The torch of a cutting machine hangs ahead of a vertical ram. This arm joins the ram to the torch's clamp. Distances count forward from the ram's axis.

- The ram is 25 mm in diameter. Its flat lower end has two M5 threads, 6.5 mm before and behind the axis.
- The clamp has a fork 20.06 mm wide that straddles the arm and turns on an M8 bolt, level and crosswise, at 36 mm.
- The fork's floor is at 48.5 mm, with 4.5 mm radii in its corners. The clamp is 15 mm high, with the bolt at mid-height.
- The user must be able to tilt the clamp a few degrees to set the torch upright, but no further.
- The torch's axis is at 69 mm; torch and lead weigh 50 N.
- Hot plate and spatter lie just below. 300 a year.

Stiffness and heat matter more than mass here, so the arm is bright S235 flat bar, 20 x 15 mm and 62 mm long. The 20 mm width fits the fork as drawn; only the front face and its corners are milled. The part is drilled in a jig and blackened.

The load is small: 50 N x 62.5 mm at the front ram screw's hole, the weakest section, gives under 8 MPa.

The flat front end is the tilt stop. It stands 0.5 mm from the fork's floor and 12 mm ahead of the bolt, so its upper or lower edge touches after 4°. Chamfers of 4.5 mm keep the corners clear of the fork's radii.

Two countersunk M5 screws enter from below, which leaves no head standing out toward the spatter.

CAD program (CadQuery, mm):

```python
"""Torch arm. The ram's axis is at x = 0, y = 40, and its lower end at z = -54; forward is -y."""

import cadquery as cq

CLEAR = {3: 3.4, 4: 4.5, 5: 5.5, 6: 6.6, 8: 9}
SUNK_HEAD = 2.24  # ISO 10642: head over thread
RAM_AT = (0, 40)
RAM_SCREWS = [(0, s * 6.5) for s in (-1, 1)]  # from the ram's axis
ARM_W, ARM_T, ARM_TOP, ARM_FRONT, ARM_BACK = 20, 15, -54, -8, 54
KNUCKLE_Y = 4
FORK_R = 4.5
ARM_MIDDLE = ARM_TOP - ARM_T / 2

arm = (
    cq.Workplane("XY", origin=(0, ARM_FRONT, ARM_TOP - ARM_T))
    .box(ARM_W, ARM_BACK - ARM_FRONT, ARM_T, centered=(True, False, False))
    .faces("<Y").edges("|Z").chamfer(FORK_R)  # clear of the fork's round corners
)

# ram screws, sunk from below
arm = (
    arm.faces("<Z").workplane(origin=(*RAM_AT, ARM_TOP - ARM_T))
    .pushPoints(RAM_SCREWS)
    .cskHole(CLEAR[5], 5 * SUNK_HEAD, 90)
)

# knuckle hole, across the arm
arm = (
    arm.faces(">X").workplane(origin=(ARM_W / 2, KNUCKLE_Y, ARM_MIDDLE))
    .hole(8.2)
)

result = arm
```
